- Job: hide the opening in a guitar's headstock through which the neck's truss rod is adjusted. It comes off perhaps once a year, with a small screwdriver.
- Datum: the nut's rear edge, on the centre line of the headstock's flat front.
- Opening: 8 mm wide, from 6 to 48 mm.
- Fixing points: 2.2 mm countersunk wood screws at (0, 52) and (±9.5, 11).
- Strings cross at least 4 mm above the face and must not touch cover or screws.
- The nearest tuner flanges come within 13 mm of the centre line, at 42.5 mm.
- It should suit a dark wooden headstock face.
- Quantity: 400 a year.

Dark rosewood suits the black-stained face around it, and a flat plate with three holes is quickly routed from thin sheet and varnished.

Two millimetres is enough to sink the screw heads flush, and it leaves about 2 mm under the strings. The plate runs from 3.5 to 57 mm, so it overlaps the opening at both ends. It is almost 27 mm wide near the nut, where two screws sit side by side, and tapers to a rounded tip round the third. The taper also keeps it about 4.5 mm from the first tuner flanges.

The holes are 2.4 mm with 90 degree countersinks, 4.5 mm across. The wood outside the two lower countersinks is only about 1 mm wide, so those screws should be turned in gently.

The part in CadQuery (millimetres):

```python
"""Rod cover."""

import cadquery as cq

SCREW_HOLE = 2.4
SCREW_SINK = 4.5
COVER_T, COVER_FROM, COVER_TO, COVER_HALF, COVER_R = 2, 3.5, 57, 14, 7.5
COVER_SCREWS = ((0, 52), (-9.5, 11), (9.5, 11))

cover = (
    cq.Workplane("XY")
    .moveTo(-COVER_HALF, COVER_FROM)
    .lineTo(-COVER_R, COVER_TO - COVER_R)
    .threePointArc((0, COVER_TO), (COVER_R, COVER_TO - COVER_R))
    .lineTo(COVER_HALF, COVER_FROM)
    .close()
    .extrude(COVER_T)
    .edges("|Z").edges("<Y").fillet(4)
    .faces(">Z").workplane(origin=(0, 0, 0))
    .pushPoints(COVER_SCREWS)
    .cskHole(SCREW_HOLE, SCREW_SINK, 90)
)

result = cover
```
